All supplies of a robot arm enter through one removable panel at the back of its cast base. It closes a window 280 mm wide and 160 mm high, with a 1 mm gasket between; the flat face round the window is 335 mm wide and leaves at least 30 mm above and below it. The panel carries a 24B connector (cutout 112 x 35, screws M4 on 130 x 32), two 6B connectors (52 x 34, M4 on 70 x 32), and a battery box with a flange of 178 x 72, M4 screws on 166 x 50 and a cable hole in its middle. Two air fittings and a fuse holder with M12 necks and an earth screw go on it too. Dust, plugs pulled by hand, IP54. Yearly need: 2,000.

Everything has to stand within the window, so I set two rows: the three connectors in one, with the small ones turned upright, and the battery box in the other with fittings, fuse and earth screw beside it. The closest flanges are 2 mm apart.

The plate is 324 x 204 mm, which laps the window by 22 mm all round for the gasket. Six M6 screws hold it, four at the corners and one in the middle of each long side, where the gasket would otherwise lift.

It is laser-cut from 5 mm mild steel. That thickness holds seven turns of an M4 thread, so connectors and battery box screw straight into the plate and need no nuts inside the base. The M12 necks pass through plain 12.5 mm holes. After tapping, the plate is powder-coated with its threads and the earth screw's seat masked.

CAD program (FreeCAD, mm):

```python
"""Connector panel. z = 0 lies on the gasket. On the base +Y points down, so the connectors are the upper row and the battery box is the lower."""

import FreeCAD as App
import Part
from FreeCAD import Vector

CLEAR_M6 = 6.6


def corners_of(w, h, x=0, y=0):
    return [(x + i * w / 2, y + j * h / 2) for i, j in ((-1, -1), (1, -1), (1, 1), (-1, 1))]


def rounded(w, h, radius, low, high):
    """A block centred on the z axis, with its upright edges rounded."""
    block = Part.makeBox(w, h, high - low, Vector(-w / 2, -h / 2, low))
    upright = [e for e in block.Edges if e.BoundBox.ZLength > (high - low) / 2]
    return block.makeFillet(radius, upright)


PANEL = (324, 204, 10)
PANEL_T = 5
PANEL_BOLTS = corners_of(302, 182) + [(0, -91), (0, 91)]
# cutout and screw spacing
SMALL_INLET, LARGE_INLET = ((52, 34), (70, 32)), ((112, 35), (130, 32))  # sizes 6B and 24B to EN 175301-801
INLETS = {
    "power": (LARGE_INLET, (-65, -40), 0),
    "spindle": (SMALL_INLET, (45, -38), 90),
    "signal": (SMALL_INLET, (108, -38), 90),
}
BATTERY_AT = (-48, 40)
BATTERY_BOLTS = corners_of(166, 50, *BATTERY_AT)
AIR_AT, FUSE_AT, BULKHEAD = [(75, 28), (75, 58)], (118, 24), 12  # air to release the tool, and to seal the spindle's nose
EARTH_SCREW = [(118, 58)]


def drilled(spots, d):
    """Cylinders that pass right through the panel."""
    return [Part.makeCylinder(d / 2, PANEL_T + 2, Vector(x, y, -1)) for x, y in spots]


def inlet_cutters(inlet, at, angle):
    """The cutout of an inlet and its screw holes."""
    cutout, screws = inlet
    rooms = [rounded(*cutout, 3, -1, PANEL_T + 1)] + drilled(corners_of(*screws), 4)
    return [room.rotated(Vector(0, 0, 0), Vector(0, 0, 1), angle).translated(Vector(*at, 0)) for room in rooms]


cutters = drilled([BATTERY_AT], 16.5)
cutters += drilled([*AIR_AT, FUSE_AT], BULKHEAD + 0.5)
for inlet, at, angle in INLETS.values():
    cutters += inlet_cutters(inlet, at, angle)
cutters += drilled(PANEL_BOLTS, CLEAR_M6)
cutters += drilled(BATTERY_BOLTS, 4)  # box screws
cutters += drilled(EARTH_SCREW, 5)  # earth screw

panel = rounded(*PANEL, 0, PANEL_T).cut(cutters)

result = panel
Part.show(result)
```
